A wall lamp's arm swings on this pin, and the pin must also keep two steel lugs from spreading.

The lugs are 2.5 mm thick with 6 mm holes, and 39.6 mm apart over their outer faces. Between them turns a leaf 32 mm long with a 6 mm bore. A washer and a disc spring at each end of it fill the gap, and the springs push the lugs outward with 600 N. Free, they stand 0.4 mm taller in all than in use, so the pin must be able to draw the lugs in.

The arm's weight loads the pin across with about 260 N near each lug, margin included. The pin goes in from one side, after the leaf and springs are in place, and must come out again for service. Dry indoor use, 3,000 a year.

The pin is a bearing and a tie at once, so it gets a fixed head at one end and an M4 screw in the other. I turn it from free-cutting steel 11SMnPb30, which suits the tapping and fine turning, then mill the slot and zinc plate it.

The shank is 5.92 mm, which leaves 0.08 mm of play in the 6 mm bores. It is 38.8 mm long, 0.8 mm less than over the lugs. The screw's head therefore bears on the lug and not on the pin's end, and can pull the lugs onto the springs.

The load acts about 2.6 mm from the middle of each lug, so bending in the tapped end, the weaker one, is 260 x 2.6 / 16.1 = 42 MPa. The head is 10 mm across, wide enough to bear round the 6 mm hole, and has a 1.2 mm screwdriver slot to hold the pin while the screw is tightened. A 0.3 mm lead helps it through the stack. The thread is 10 mm deep in a 13 mm drilling.

The model, in CadQuery:

```python
"""Hinge pin."""

import cadquery as cq

LEAF_W = 32
PIN_HOLE = 6
PIN_PLAY = 0.08
PIN_HEAD = 10
PIN_HEAD_H = 2.5
PIN_RIM = 0.5
PIN_LEAD, PIN_TAP, PIN_DRILL, PIN_SLOT, PIN_SLOT_DEEP = 0.3, 10, 13, 1.2, 1.4  # a screwdriver holds the pin by its slot
THRUST_T = 0.5
SPRING_H = 0.8
SEAT_T = 2.5
SEAT_L = LEAF_W + 2 * (THRUST_T + SPRING_H + SEAT_T)
PIN_D, PIN_L = PIN_HOLE - PIN_PLAY, SEAT_L - 0.8  # short, so that its screw draws the lugs onto the springs

DOME_H = PIN_HEAD_H - PIN_RIM
DOME_R = ((PIN_HEAD / 2) ** 2 + DOME_H**2) / (2 * DOME_H)  # level at the pin's axis

pin = (
    cq.Workplane("XZ")
    .moveTo(0, PIN_HEAD_H)
    .lineTo(0, -PIN_L)
    .lineTo(PIN_D / 2 - PIN_LEAD, -PIN_L)
    .lineTo(PIN_D / 2, PIN_LEAD - PIN_L)
    .lineTo(PIN_D / 2, 0)
    .lineTo(PIN_HEAD / 2, 0)
    .lineTo(PIN_HEAD / 2, PIN_RIM)
    .radiusArc((0, PIN_HEAD_H), -DOME_R)
    .close()
    .revolve(360, (0, 0), (0, 1))
)

# tapped M4
pin = pin.faces("<Z").workplane(origin=(0, 0, -PIN_L)).cboreHole(3.3, 4, PIN_TAP, PIN_DRILL)

slot = (
    cq.Workplane("XY", origin=(0, 0, PIN_HEAD_H - PIN_SLOT_DEEP))
    .rect(PIN_HEAD, PIN_SLOT)
    .extrude(PIN_SLOT_DEEP)
)

result = pin.cut(slot)
```
